The battery that keeps a robot's axis positions has to be changed without opening its main connector plate. Design the lid that carries the battery and its small circuit board.

Datum: the middle of a window in the connector plate, 86 mm wide and 126 mm high. Battery (58 x 34 x 18 mm) and board (70 x 50 mm, on 15 mm standoffs) hang on the lid's inside and pass through the window. The board's four M3 fixings lie at ±30 mm across, 13 and 53 mm up; the battery's two at ±35 mm across, 40 mm down. The plate has M6 threads at ±52.5 mm across and ±62 mm up. A foam gasket lies between, squeezed to 3.5 mm on 10 mm spacer rings at the screws. A socket and screw heads round about leave 135 x 180 mm free.

Splashes and dust from outside, IP54; no load but a kick. 300 are needed each year.

No hole may lead from outside to the electronics, so the only holes are the four 6.6 mm ones for the M6 screws. Everything inside hangs on welded studs, and that asks for a weldable sheet: S235, 4 mm thick, laser-cut and painted after welding. The studs, four M3 x 8 for the board's standoffs and two M3 x 10 for the battery, are bought and welded to the blank at the places in the brief; the program draws the blank without them.

At 124 x 164 mm the cover overlaps the window by 19 mm on every side and fits the free space with at least 5 mm to spare. The width of that overlap comes from the screws. Each has a 10 mm spacer in the gasket, and 4.5 mm of foam remain on either side of it, toward the window and toward the edge.

The corners are rounded to 14 mm. The cover stays flat, so one cut gives the whole blank and nothing is bent.

The part in FreeCAD (millimetres):

```python
"""Service cover."""

import FreeCAD as App
import Part
from FreeCAD import Vector

CLEAR = {3: 3.4, 4: 4.5, 5: 5.5, 6: 6.6, 8: 9, 10: 11, 12: 13.5, 14: 15.5, 16: 17.5}
PANEL_T = 4
SERVICE_COVER = (124, 164, 14)
SERVICE_HOLES = (105, 124)


def corners_of(w, h):
    return [(a * w / 2, b * h / 2) for a in (-1, 1) for b in (-1, 1)]


SERVICE_SCREWS = corners_of(*SERVICE_HOLES)

w, h, r = SERVICE_COVER
cover = Part.makeBox(w, h, PANEL_T, Vector(-w / 2, -h / 2, 0))
upright = [e for e in cover.Edges if e.BoundBox.ZLength > PANEL_T / 2]
cover = cover.makeFillet(r, upright)

holes = [Part.makeCylinder(CLEAR[6] / 2, PANEL_T + 2, Vector(x, y, -1)) for x, y in SERVICE_SCREWS]
cover = cover.cut(holes)

result = cover
Part.show(result)
```
